This is the table plate on which an operator sets a wafer cassette. Origin: centre of the plate; y to the rear.

The cassette covers y -114 to 105 and its feet are 144 mm wide; it lands with up to 60 N. Fixed bars pass at x ±137.

From below:
- three levelling cups, 13.9 mm in diameter, at (0, -114) and (±98.7, 57), each with an M4 pull screw; they must not wander
- a shield, M4 at (±98, -105) and (±98, -13)
- a button holder, M3 at (25.5, -13) and (44.5, -13)
- an earth lug, M3 at (8, 41)

From above:
- corner guides, M4 at (±79, -117) and (±80, -93)
- two jaws, M3 at (±18, ±8.5), on 6 mm steel sleeves that reach 1.5 mm into the plate; the front jaw is located by them, the rear one moves ±0.5 mm
- a 14.8 mm button at (35, 0)
- guides of other cassettes, M4 at (±92, -81), (±115, 70) and (±60, 100)

Cleanroom air, wiped with diluted isopropanol.

Everything that positions the cassette is screwed to this plate, so flatness and hole positions matter more than strength. I mill it from aluminium, face both sides, and anodise it against wiping and wear.

It is 250 mm square, which carries the whole cassette and clears the bars by 12 mm a side. At 8 mm thick it gives every screw a full thread right through. Taken as a beam between the front cup and the rear pair, it bends less than 0.01 mm under 60 N.

The cups sit in recesses 14 mm wide and 1 mm deep. The front jaw's recesses are 6.1 mm, so its sleeves act as dowels; the rear jaw's are 7.1 mm, for its adjustment. Jaw recesses, guide threads and the 15 mm button bore are cut from the top, so their positions agree.

Six spare M4 holes take guides for other cassettes.

The model, in OpenSCAD:

```openscad
// Platform, its underside on z = 0. The y values of the spare, apron (shield), guide and earth holes
// are counted from a line 105 mm (axis_y) in front of its centre.

$fn = 96;
eps = 0.01;

SIDES = [-1, 1];
axis_y = 105;
level_r = 114;
level_angles = [270, 30, 150];
pull_screw_m = 4;  // a pull screw inside each levelling screw draws the platform onto it
seat_d = 14;
seat_recess = 1;
platform_w = 250;
platform_t = 8;
platform_corner = 4;
wide_break = 1;
spare_platform_m = 4;
spare_platform_holes = [[92, 24], [115, 175], [60, 205]];  // for the guides of other cassettes
apron_screw_m = 4;
apron_screw_x = 98;
apron_screw_ys = [0, 92];
h_bar_w = 5;
groove_play = 0.05;
groove_adjust = 0.5;  // each way
guide_screw_m = 4;
guide_front_screw = [79, -12];
guide_rear_screw = [80, 12];
groove_w = h_bar_w + groove_play;
centre_screw_m = 3;
centre_screw_x = 18;
centre_screw_y = 6;  // from the groove's flank
centre_sleeve_d = 6;
centre_recess = 1.5;  // the sleeves stand in recesses of the platform, and dowel the front jaw
centre_recess_play = 0.1;
button_x = 35;
button_d = 15;
holder_screw_m = 3;
holder_screw_y = 13;
sensor_holes = 19;
earth_screw_m = 3;
table_lug_x = 8;
table_lug_y = 146;

module outline() {
    hull() {
        square([platform_w, platform_w - 2 * platform_corner], center = true);
        square([platform_w - 2 * platform_corner, platform_w], center = true);
    }
}

module plate() {
    hull() {
        linear_extrude(platform_t - wide_break) outline();
        linear_extrude(platform_t) offset(delta = -wide_break) outline();
    }
}

module through_hole(diameter) {
    translate([0, 0, -eps]) cylinder(d = diameter, h = platform_t + 2 * eps);
}

// Through holes at each point and its mirror image across x = 0.
module hole_pairs(diameter, points) {
    for (s = SIDES, p = points)
        translate([s * p[0], p[1] - axis_y, 0]) through_hole(diameter);
}

difference() {
    plate();

    translate([button_x, 0, 0]) through_hole(button_d);
    hole_pairs(spare_platform_m, spare_platform_holes);

    // Seats of the levelling screws, with the threads of the pull screws
    for (a = level_angles)
        rotate([0, 0, a]) translate([level_r, 0, 0]) {
            translate([0, 0, -eps]) cylinder(d = seat_d, h = seat_recess + eps);
            through_hole(pull_screw_m);
        }

    // Centre bars: the front jaw is dowelled, the rear one can be set
    for (s = SIDES, side = SIDES)
        translate([side * centre_screw_x, s * (groove_w / 2 + centre_screw_y), 0]) {
            translate([0, 0, platform_t - centre_recess])
                cylinder(d = centre_sleeve_d + centre_recess_play + (s > 0 ? 2 * groove_adjust : 0),
                         h = centre_recess + eps);
            through_hole(centre_screw_m);
        }

    // Apron and guides
    hole_pairs(apron_screw_m, [for (y = apron_screw_ys) [apron_screw_x, y]]);
    hole_pairs(guide_screw_m, [guide_front_screw, guide_rear_screw]);

    // Button holder
    for (s = SIDES)
        translate([button_x + s * sensor_holes / 2, -holder_screw_y, 0]) through_hole(holder_screw_m);

    // Earth screw; its seat and thread are masked in anodising
    translate([table_lug_x, table_lug_y - axis_y, 0]) through_hole(earth_screw_m);
}
```
